Design the moving part of a one-way gas valve for a sealed lead-acid battery. Each of the six cells has one, which makes 300,000 a year.

- It closes an upright plastic tube standing in a round well. From the well's floor the tube rises 5.5 mm. It is 10 mm across at the floor and 9.9 mm at the top, with a bore of about 6 mm and a 0.9 mm radius round its root.
- The well is at least 15.8 mm across. A fixed porous disc closes it 8.4 mm above the floor; gas leaves through the disc.
- It should open at about 20 kPa, and at 34 kPa at the latest, then close by itself and keep air out.
- Gas pressure must not be able to blow it off the tube.
- It meets hydrogen, oxygen and acid mist, in surroundings up to 40 °C, and is never serviced.

A stretched rubber skirt is seal and spring in one. EPDM withstands acid mist, and 50 Shore A gives a modulus near 2 MPa.

The 9.3 mm bore stretches about 7% over the tube. With a 0.8 mm wall at 5 mm radius, the skirt should lift at 2 x 0.07 x 0.8/5 = 0.022 MPa, or 22 kPa; this is to be tested.

A plain crown would lie on the tube's end and shut its mouth. A bar 2 mm wide and 1.2 mm deep holds the crown off, so gas reaches the skirt. The skirt is 5.7 mm long and ends 1 mm above the floor, just clear of the root radius. The 1.5 mm crown stops 0.2 mm under the disc, so the cap can't climb off.

A 0.4 mm chamfer starts it over the tube. It is compression moulded and parted at the skirt's end, so no flash lies on the sealing bore.

The part in build123d (millimetres):

```python
"""Valve cap; the origin is the middle of the crown's underside, 6.7 above the well's floor."""

from build123d import *

cap_bore, cap_wall, cap_skirt, cap_crown = 9.3, 0.8, 5.7, 1.5  # 0.6 tight on its tube; at 50 Shore A the skirt lifts at about 20 kPa
cap_bar_w, cap_bar_h = 2, 1.2  # a bar under the crown seats on the tube and leaves its mouth open to the skirt
HANGING = (Align.CENTER, Align.CENTER, Align.MAX)


def top_edges(part):
    return part.edges().group_by(Axis.Z)[-1]


def bottom_edges(part):
    return part.edges().group_by(Axis.Z)[0]


with BuildPart() as cap:
    with Locations((0, 0, cap_crown)):
        Cylinder(cap_bore / 2 + cap_wall, cap_skirt + cap_crown, align=HANGING)
    fillet(top_edges(cap), cap_wall)
    Cylinder(cap_bore / 2, cap_skirt, align=HANGING, mode=Mode.SUBTRACT)
    chamfer(bottom_edges(cap).sort_by(SortBy.LENGTH)[0], cap_wall / 2)
    Box(cap_bar_w, cap_bore + cap_wall, cap_bar_h, align=HANGING)

result = cap.part
```
